A light robot drags a damp cloth behind its suction inlet. It can pull only about 1.6 N in all, so the cloth must lie on the floor by weight alone, never pressed down by the robot. Design the plate that backs the cloth. Origin: the cloth's centre, on the floor, in mm.

- Cloth: 92 × 56, corners of radius 6, 1.5 thick. It peels off for washing.
- Fastening strips along its front and rear edges: 80 × 10, centred at y ±22.5, 1.6 thick with both halves closed.
- Robot's underside: z 6.0, floor plate 1.6 thick. Two slots go through it, x 43.8 to 46.2 on each side, 8.6 long, centred on y 0.
- The plate must rise at least 1.2 over floor edges, and stay on when the robot is lifted.
- Plate and damp cloth together: about 0.25 N.
- Water and mild cleaners; 200,000 a year.

Only 4.5 mm lie between cloth and robot, and some of that must remain as travel. So the plate is a thin ABS moulding, folded in section. Its middle lies on the cloth, 1.2 mm thick. The front and rear edges step up by 1.6 mm to make room for the fastening strips, and the steps stiffen it lengthwise. Its top is at 4.3 mm, which leaves 1.7 mm of rise.

Two hooks, 8 mm wide and 1.2 thick, stand up through the slots and slide in them. They guide the plate and pull it along without pressing it down. Their barbs catch 0.6 mm above the floor plate, so a lifted robot carries the mop with it.

To pass the slot, a hook bends by 0.5 mm over 5.5 mm: 1.5 × 1.2 × 0.5 / 5.5² = 3 % strain. That is high for ABS, so the plate is fitted once and only the cloth comes off.

CAD program (OpenSCAD, mm):

```openscad
// Mop plate.

$fn = 96;

WALL = 1.6;
THIN = 1.2;
DRAFT = 1.0;
FINE_DRAFT = 0.6;
REBATE_DRAFT = 5;
FLOOR_Z = 6.0;
FLOOR_TOP = FLOOR_Z + WALL;
MOP_L = 92.0;
MOP_W = 56.0;
MOP_T = 1.5;
MOP_CORNER = 6.0;
PATCH_W = 10.0;
PATCH_Y = 22.5;
PATCH_T = 0.8;
MOP_HOOK_W = 8.0;
MOP_HOOK_T = THIN;
MOP_BARB = 0.7;
MOP_DROP = 0.6;
MOP_LEDGE_Z = MOP_T + 2 * PATCH_T;
SIDES = [1, -1];

edge = MOP_L / 2;
catch = FLOOR_TOP + MOP_DROP;
trough = PATCH_Y - PATCH_W / 2 - 0.6 - THIN;
eps = 0.01;

// A YZ profile, extruded along x past both ends of the plate.
module along_x() {
    rotate([90, 0, 90])
        linear_extrude(2 * MOP_L, center = true)
            children();
}

// The plate's outline, narrowing by the draft toward its top.
module mop_outline() {
    height = MOP_LEDGE_Z + THIN - MOP_T;
    hull()
        for (x = SIDES, y = SIDES)
            translate([x * (MOP_L / 2 - MOP_CORNER), y * (MOP_W / 2 - MOP_CORNER), MOP_T])
                cylinder(h = height, r1 = MOP_CORNER, r2 = MOP_CORNER - height * tan(DRAFT));
}

// Room for the fastening strips, which hold the cloth's front and rear edges.
module mop_rebates() {
    inner = PATCH_Y - PATCH_W / 2 - 0.6;
    slope = tan(REBATE_DRAFT);
    for (s = SIDES)
        along_x()
            polygon([
                [s * (inner - eps * slope), MOP_T - eps],
                [s * MOP_W, MOP_T - eps],
                [s * MOP_W, MOP_LEDGE_Z],
                [s * (inner + (MOP_LEDGE_Z - MOP_T) * slope), MOP_LEDGE_Z]
            ]);
}

module mop_trough() {
    top = MOP_LEDGE_Z + THIN;
    bottom = MOP_T + THIN;
    slope = tan(REBATE_DRAFT);
    y_top = trough + eps * slope;
    y_bottom = trough - (top - bottom) * slope;
    along_x()
        polygon([
            [-y_bottom, bottom],
            [y_bottom, bottom],
            [y_top, top + eps],
            [-y_top, top + eps]
        ]);
}

module hook() {
    y_root = MOP_HOOK_W / 2;
    y_tip = y_root - (catch + 2 - MOP_T) * tan(FINE_DRAFT);
    intersection() {
        rotate([90, 0, 0])
            linear_extrude(2 * MOP_HOOK_W, center = true)
                polygon([
                    [edge - MOP_HOOK_T - 0.15, MOP_T],
                    [edge - 0.1, MOP_T],
                    [edge, catch],
                    [edge + MOP_BARB, catch],
                    [edge + MOP_BARB - 0.02, catch + 0.3],
                    [edge - 0.2, catch + 1.9],
                    [edge - MOP_HOOK_T, catch + 1.9]
                ]);
        along_x()
            polygon([
                [-y_root, MOP_T],
                [y_root, MOP_T],
                [y_tip, catch + 2],
                [-y_tip, catch + 2]
            ]);
    }
}

// It backs the cloth, and slides on two hooks in the chassis's floor.
module mop_plate() {
    difference() {
        mop_outline();
        mop_rebates();
        mop_trough();
    }
    for (a = [0, 180])
        rotate([0, 0, a])
            hook();
}

mop_plate();
```
